Stations count rearward from the motor's mounting face. Two rotor cores with 50 H6 bores, at 35 to 106, with an 8 x 7 x 56 key, drive this part with up to 71.1 N m at up to 3000 rpm; it passes that to a coupling on a 35 mm end reaching -79, with a 10 x 8 x 60 key and an M12 thread, which also brings 1470 N radially and 490 N axially at the tip. It runs in a 45 x 85 x 19 bearing at 12.5, held by a 1.75 mm circlip in front, and a 30 x 62 x 16 bearing at 117, whose inner rings are 57 and 40 outside; a 45 mm seal lip may run at -1 to 7, and an encoder hub, bored 10 and 10.5 long, stands at 145.25, behind a 14 mm hole in the rear shield at 135.8 to 139.8 that this part passes through; two M3 set screws at 150.25 hold the hub, and one of them must not slip round. The yearly need is 20,000, at up to 125 °C.

Tip load and coupling size fix the highest bending stress: at the shoulder of the 35 mm end it is 1470 x 76 / 4,210 = 27 MPa. C45 bar is ample, turned in two set-ups and ground between centres on its seats. The tip has the 60° centre of DIN 332 form D for M12, 18.1 mm across at the face and 13 mm at its floor: in a mere 90° chamfer, 13.2 mm across, a 60° centre would bear on the edge of the thread. A 13 mm relief goes on to 9.5 deep and keeps the centre's point off the thread, which runs from there to 28, so a screw has 18.5 mm of it. Between the centre and the keyway's floor 12.5 - 9.05 = 3.45 mm of steel is left.

The diameters step down both ways from a 55 mm collar at 31.5 to 35. It backs the front bearing, below the 57 mm of its inner ring, and stops the cores. A 38 mm neck does the same for the rear bearing.

The core seat is 50.034 to 50.050, so the cores are shrunk on and their key is a backup. The bearing journals are k5. The circlip's groove is 42.5 mm across.

Behind the rear bearing a 13 mm stub ends in a shoulder at 145.25 and a 9.98 mm seat, with a flat 0.5 deep for one of the hub's screws. Both keyways and the flat face the same way.

The part in OpenSCAD (millimetres):

```openscad
// Shaft.

$fn = 96;
eps = 0.01;

LEAD = 0.5;  // lead-in chamfers
SHRINK = 0.04;  // on diameter: added to a shaft that is shrunk in,
SLIP = 0.04;  // taken off a sliding one
PITCH = 1.75;  // ISO coarse thread, M12
TAP_DRILL = 10.2;
DRILL_POINT = 140;
FLANGE_T = 18;
HOUSING_L = 92;
REAR_AT = FLANGE_T + HOUSING_L;
FRONT_BEARING_BORE = 45;  // 6209
FRONT_BEARING_W = 19;
FRONT_BEARING_AT = 12.5;
REAR_BEARING_BORE = 30;  // 6206
REAR_BEARING_W = 16;
REAR_BEARING_AT = 117;
RETAINER_AT = FRONT_BEARING_AT + FRONT_BEARING_W;
CLIP_GROOVE = 42.5;
CLIP_SLOT = 1.85;
STACK_AT = 38;
SHEET = 0.5;  // the stator's sheets: their stack is as long as the rotor's two rows of magnets
LAYERS = 130;
STACK = SHEET * LAYERS;
ROW = STACK / 2;
CORE_SEAT = 50;
CORE_KEY_W = 8;
CORE_KEY_H = 7;
CORE_KEY_L = 56;
CORE_KEYWAY = 4;
BALANCE_T = 3;
SHAFT_D = 35;
SHAFT_OUT = 79;
SHOULDER_AT = -3;
COLLAR_D = 55;
NECK_D = 38;
STUB_D = 13;
HUB_SEAT = 10;
STUB_END_AT = 155;
STUB_FLAT = 0.5;  // for one of the disc hub's set screws
STUB_FLAT_L = 8;
END_THREAD = 12;
END_DEPTH = 28;
KEY_W = 10;  // DIN 6885 for a 35 shaft
KEY_H = 8;
KEY_L = 60;
KEYWAY = 5;
POST_TOP = 48;
HUB_L = 9;
HUB_PLAY = 0.02;
DISC_T = 1;
BOARD_AT = REAR_AT + POST_TOP;
SENSOR_H = 1;
READING_GAP = 1.75;  // with the hub on the shaft's shoulder; the sensors read from 1.25 to 2.25
HUB_AT = BOARD_AT - SENSOR_H - READING_GAP - DISC_T - HUB_L;

CORE_END_AT = STACK_AT + STACK + BALANCE_T;
BEARING_FIT = 0.01;  // k5 journals
ROOT = 0.5;  // radius at the shoulders
FRONT_JOURNAL = FRONT_BEARING_BORE + BEARING_FIT;
REAR_JOURNAL = REAR_BEARING_BORE + BEARING_FIT;
SEAL_JOURNAL = FRONT_BEARING_BORE - SLIP;
CORE_JOURNAL = CORE_SEAT + SHRINK;
HUB_JOURNAL = HUB_SEAT - HUB_PLAY;
COLLAR_END_AT = STACK_AT - BALANCE_T;
STUB_AT = REAR_BEARING_AT + REAR_BEARING_W;
SHAFT_FRONT = [
    [SHAFT_D / 2 - 1, -SHAFT_OUT],
    [SHAFT_D / 2, 1 - SHAFT_OUT],
    [SHAFT_D / 2, SHOULDER_AT, 1.6],
    [FRONT_BEARING_BORE / 2 - 1.5, SHOULDER_AT],
    [SEAL_JOURNAL / 2, SHOULDER_AT + 1.5],
    [SEAL_JOURNAL / 2, FRONT_BEARING_AT - CLIP_SLOT],
    [CLIP_GROOVE / 2, FRONT_BEARING_AT - CLIP_SLOT],
    [CLIP_GROOVE / 2, FRONT_BEARING_AT],
    [FRONT_JOURNAL / 2, FRONT_BEARING_AT],
    [FRONT_JOURNAL / 2, RETAINER_AT, ROOT],
    [COLLAR_D / 2, RETAINER_AT],
];
SHAFT_REAR = [
    [COLLAR_D / 2, COLLAR_END_AT],
    [CORE_JOURNAL / 2, COLLAR_END_AT, ROOT],
    [CORE_JOURNAL / 2, CORE_END_AT],
    [CORE_SEAT / 2 - LEAD, CORE_END_AT + 2],
    [NECK_D / 2, CORE_END_AT + 2, 1.6],
    [NECK_D / 2, REAR_BEARING_AT],
    [REAR_JOURNAL / 2, REAR_BEARING_AT, ROOT],
    [REAR_JOURNAL / 2, STUB_AT - 1],
    [REAR_BEARING_BORE / 2 - LEAD, STUB_AT],
    [STUB_D / 2, STUB_AT, 1],
    [STUB_D / 2, HUB_AT],
    [HUB_JOURNAL / 2, HUB_AT, ROOT],
    [HUB_JOURNAL / 2, STUB_END_AT - LEAD],
    [HUB_SEAT / 2 - LEAD, STUB_END_AT],
];
// DIN 332 form D for M12: the 60-degree centre's width, and the relief between it and the thread
TIP_CENTRE = 18.1;
TIP_RELIEF = 13;
TIP_RELIEF_DEPTH = 9.5;
CENTRE_DEPTH = 3;  // of the 60-degree centre in the rear end
KEY_FLOOR = SHAFT_D / 2 - KEYWAY;
CORE_KEY_FLOOR = CORE_SEAT / 2 - CORE_KEYWAY;
MIDDLE_AT = STACK_AT + ROW;

function xy(p) = [p[0], p[1]];
function unit(v) = v / norm(v);

// The arc that rounds a square corner p between its neighbours a and b.
function arc(a, p, b, r, steps = 12) =
    let (u = unit(a - p), v = unit(b - p))
    [for (i = [0:steps])
        let (t = 90 * i / steps)
        p + r * (1 - sin(t)) * u + r * (1 - cos(t)) * v];

// A half section from its corners [radius, z]; a third number rounds that corner.
module section(points) {
    polygon([for (i = [0:len(points) - 1])
        each len(points[i]) == 3
            ? arc(xy(points[i - 1]), xy(points[i]), xy(points[i + 1]), points[i][2])
            : [points[i]]]);
}

function drill_depth(depth) = depth + 3 * PITCH;

// The room of a blind tapped hole, from z = 0 down: thread, tap drill and its point.
module tapped(thread, depth) {
    r = TAP_DRILL / 2;
    deep = drill_depth(depth);
    rotate_extrude()
        section([
            [0, eps], [thread / 2, eps], [thread / 2, -depth], [r, -depth],
            [r, -deep], [0, -deep - r / tan(DRILL_POINT / 2)],
        ]);
}

// The 60-degree centre in the shaft's tip and its relief, from z = 0 down.
module tip_centre() {
    rotate_extrude()
        section([
            [0, eps], [TIP_CENTRE / 2, eps], [TIP_CENTRE / 2, 0],
            [TIP_RELIEF / 2, -(TIP_CENTRE - TIP_RELIEF) / 2 / tan(30)],
            [TIP_RELIEF / 2, -TIP_RELIEF_DEPTH], [0, -TIP_RELIEF_DEPTH],
        ]);
}

// The key in plan: round at the inner end, square at the shaft's tip.
module key_outline() {
    translate([-eps, -KEY_W / 2])
        square([KEY_L - KEY_W / 2 + eps, KEY_W]);
    translate([KEY_L - KEY_W / 2, 0])
        circle(d = KEY_W);
}

module core_key_outline() {
    hull()
        for (side = [-1, 1])
            translate([side * (CORE_KEY_L - CORE_KEY_W) / 2, 0])
                circle(d = CORE_KEY_W);
}

// A keyway from its floor outwards, its outline's x along the shaft.
module keyway(floor_at, z, height) {
    translate([0, floor_at, z])
        rotate([-90, -90, 0])
            linear_extrude(height)
                children();
}

difference() {
    rotate_extrude()
        section(concat([[0, -SHAFT_OUT]], SHAFT_FRONT, SHAFT_REAR, [[0, STUB_END_AT]]));

    translate([0, 0, -SHAFT_OUT])
        rotate([180, 0, 0]) {
            tapped(END_THREAD, END_DEPTH);
            tip_centre();
        }

    translate([0, 0, STUB_END_AT - CENTRE_DEPTH])
        cylinder(h = CENTRE_DEPTH + eps, r1 = 0, r2 = (CENTRE_DEPTH + eps) * tan(30));

    keyway(KEY_FLOOR, -SHAFT_OUT, KEY_H)
        key_outline();
    keyway(CORE_KEY_FLOOR, MIDDLE_AT, CORE_KEY_H)
        core_key_outline();

    translate([-HUB_SEAT / 2, HUB_SEAT / 2 - STUB_FLAT, STUB_END_AT - STUB_FLAT_L])
        cube([HUB_SEAT, HUB_SEAT, STUB_FLAT_L + eps]);
}
```
